On each side of a cargo carrier, a 3 mm aerial cable comes out of the hull and has to reach an antenna under the fender without being torn off by branches or by stones from the tyres. Take the cable's exit from the hull as z 0. A steel side panel covers the hull's wall from z 46 upward, and at z 237 it turns into the fender, which rises outward at 20°. On the left side a second cable, 4 mm thick, comes down through the fender 9 mm out from the panel's face and enters the hull 16 mm above the first. The same piece should serve both sides; 400 are needed a year, and water must not collect in it.

A length of round steel tube, welded upright to the panel, shields the cables and needs no lid or clips. With 20 mm outside and a 1.5 mm wall it has a 17 mm bore. Lying against the panel, its axis is 10 mm out, so the second cable drops straight into it and there is room for both.

The tube starts at z 31, above both exits from the hull. The cables bend up into its open foot, and water runs out there. At the top it is mitred at 20° to follow the fender and ends just under 2 mm below it.

A 6 mm hole near the top, on the outward side, lets the aerial cable out toward the antenna. Hole and mitre lie on the same plane of symmetry, so the tube turned half round fits the other side. It is S235 because it is welded to a steel panel, and it only has to be sawn and drilled.

The model, in CadQuery:

```python
"""Aerial duct.

The origin is on the tube's axis at its foot, which is z 31 in the brief; x points away from the panel.
The constants in _Z are heights above the ground, 404 more than the brief's z; FLARE_Z is taken at the middle of the sheet.
"""

from math import cos, radians, sin
import cadquery as cq

FLARE_Z = 642
FLARE = 20
DUCT_D = 20
DUCT_WALL = 1.5
DUCT_FOOT_Z = 435
DUCT_TOP_Z = FLARE_Z + 1
DUCT_HOLE = 6
DUCT_HOLE_Z = 639.5

top = cq.Plane(
    origin=(0, 0, DUCT_TOP_Z - DUCT_FOOT_Z),
    xDir=(0, 1, 0),
    normal=(-sin(radians(FLARE)), 0, cos(radians(FLARE))),
)
above = cq.Workplane(top).rect(4 * DUCT_D, 4 * DUCT_D).extrude(2 * DUCT_D)
hole = (
    cq.Workplane("YZ", origin=(0, 0, DUCT_HOLE_Z - DUCT_FOOT_Z))
    .circle(DUCT_HOLE / 2)
    .extrude(DUCT_D)
)

duct = (
    cq.Workplane("XY")
    .circle(DUCT_D / 2)
    .circle(DUCT_D / 2 - DUCT_WALL)
    .extrude(DUCT_TOP_Z - DUCT_FOOT_Z + DUCT_D)
    .cut(above)
    .cut(hole)
)

result = duct
```
